The piston drives a gripper's jaws through a rod: 11 mm stroke, 3 to 8 bar on either side, 0 to 80 °C. Heights are from the lower stop face, with the piston resting on it.

- Bore Ø58, hard-anodised aluminium
- Lower stop: a ring from Ø52.6 outward at 0. Inside it the floor is at −3.4, with a Ø21 well to −4.9
- Above: the roof is at 18.1. A Ø38 hub hangs from it, ending in a Ø22 stop land at 12.6
- Rod: Ø13.92 steel, end face at −0.4, M5 thread, fastened from below. The joint must be airtight; a 5.5 × 1 O-ring is available
- To carry: O-ring 54.5 × 2, PTFE guide strip 2.5 × 1.55, and a brittle ring magnet 50 × 44 × 2, near the bore for switches outside

Yearly need: 1,200.

The hub in the roof gives the shape: a cup whose rim rises round it. The hollow is Ø44 against the hub's Ø38. The web's top is at 1.6, so it meets the land after exactly 11 mm, and the rim, 6.9 high, then stops 0.2 short of the roof.

7075 is light and strong. Rim, grooves, hollow and pilot are turned from bar in one chucking, so they are concentric. The rim is Ø57.7 and never touches the bore; the guide strip stands 0.15 mm prouder. The ring's groove is Ø54.6, which squeezes the 2 mm ring by 15 %.

The web is 4.5 mm thick and clears the floor by 0.5. A Ø20 hub below takes the countersunk screw, and the rod end sits in a 2 mm pilot over its O-ring. The magnet lies in the rim's top with 0.1 mm of glue round it. The glue must be a one-part epoxy cured at 100 °C, so that the piston shrinks onto the magnet. From 20 to 80 °C the seat grows about 0.07 mm more in diameter than the magnet, and a glue cured cold would then stretch the brittle ring and could crack it.

CAD program (build123d, mm):

```python
"""Piston."""

from math import cos, radians, sin
from build123d import *

CLEARANCE = {2.5: 3.4, 3: 3.4, 4: 4.5, 5: 5.5, 8: 8.4}
LEAD_IN = 0.3
RUNNING = 0.04
SUNK_HEAD = 2.24  # head diameter of a countersunk screw, in thread diameters
ROD_D = 14
FACE_SEAL_DEPTH = 0.75
PISTON_D, PISTON_H, RIM_CHAMFER = 57.7, 6.9, 0.2
BAND_GROOVE_D, BAND_GROOVE_Z, BAND_GROOVE_W = 54.9, 0.5, 2.5  # for 2.5 x 1.55 guide strip
RING_GROOVE_D, RING_GROOVE_Z, RING_GROOVE_W = 54.6, 3.6, 2.6
WEB_D, WEB_BOTTOM, WEB_TOP = 51, -2.9, 1.6
HUB_D, HUB_BOTTOM = 20, -4.6
PILOT_D, PILOT_DEPTH, CENTRE_SEAT_D = ROD_D - RUNNING, 2, 7.6
MAGNET_OD, MAGNET_ID, MAGNET_H, GLUE_GAP = 50, 44, 2, 0.1
PISTON_THREAD = 5
UP_AND_OUT = (Align.MIN, Align.MIN)


def polar(angle, out, across=0):
    """The point that lies `out` along the direction `angle` and `across` to its left."""
    c, s = cos(radians(angle)), sin(radians(angle))
    return (out * c - across * s, out * s + across * c)


def underside(angle, out, z):
    """A plane at that point, looking down."""
    return Plane((*polar(angle, out), z), x_dir=(1, 0, 0), z_dir=(0, 0, -1))


class Seat(BasePartObject):
    """A flat-bottomed bore along -Z, with a lead-in chamfer if one is given."""

    def __init__(self, d, depth, lead=0):
        mouth = [(d / 2 + lead, 0), (d / 2, -lead)] if lead else [(d / 2, 0)]
        with BuildPart() as hole:
            with BuildSketch(Plane.XZ):
                Polygon((0, 0), *mouth, (d / 2, -depth), (0, -depth), align=None)
            revolve(axis=Axis.Z)
        super().__init__(hole.part, mode=Mode.SUBTRACT)


rim = PISTON_D / 2
with BuildPart() as piston:
    with BuildSketch(Plane.XZ):
        Polygon((0, HUB_BOTTOM), (HUB_D / 2, HUB_BOTTOM), (HUB_D / 2, WEB_BOTTOM), (WEB_D / 2, WEB_BOTTOM), (WEB_D / 2, 0),
                (rim, 0), (rim, PISTON_H - RIM_CHAMFER), (rim - RIM_CHAMFER, PISTON_H), (0, PISTON_H), align=None)
        for d, z, width in ((BAND_GROOVE_D, BAND_GROOVE_Z, BAND_GROOVE_W), (RING_GROOVE_D, RING_GROOVE_Z, RING_GROOVE_W)):
            with Locations((d / 2, z)):
                Rectangle(rim, width, align=UP_AND_OUT, mode=Mode.SUBTRACT)
    revolve(axis=Axis.Z)
    # Hollow for the roof's hub, with the magnet's seat at its top
    with Locations((0, 0, PISTON_H)):
        Seat(MAGNET_OD + 2 * GLUE_GAP, MAGNET_H)
        Seat(MAGNET_ID, PISTON_H - WEB_TOP)
    with Locations((0, 0, WEB_TOP)):
        Seat(PILOT_D, PILOT_DEPTH, LEAD_IN)
        Seat(CENTRE_SEAT_D, PILOT_DEPTH + FACE_SEAL_DEPTH)
    with Locations(underside(0, 0, HUB_BOTTOM)):
        CounterSinkHole(CLEARANCE[PISTON_THREAD] / 2, SUNK_HEAD * PISTON_THREAD / 2, counter_sink_angle=90)

result = piston.part
```
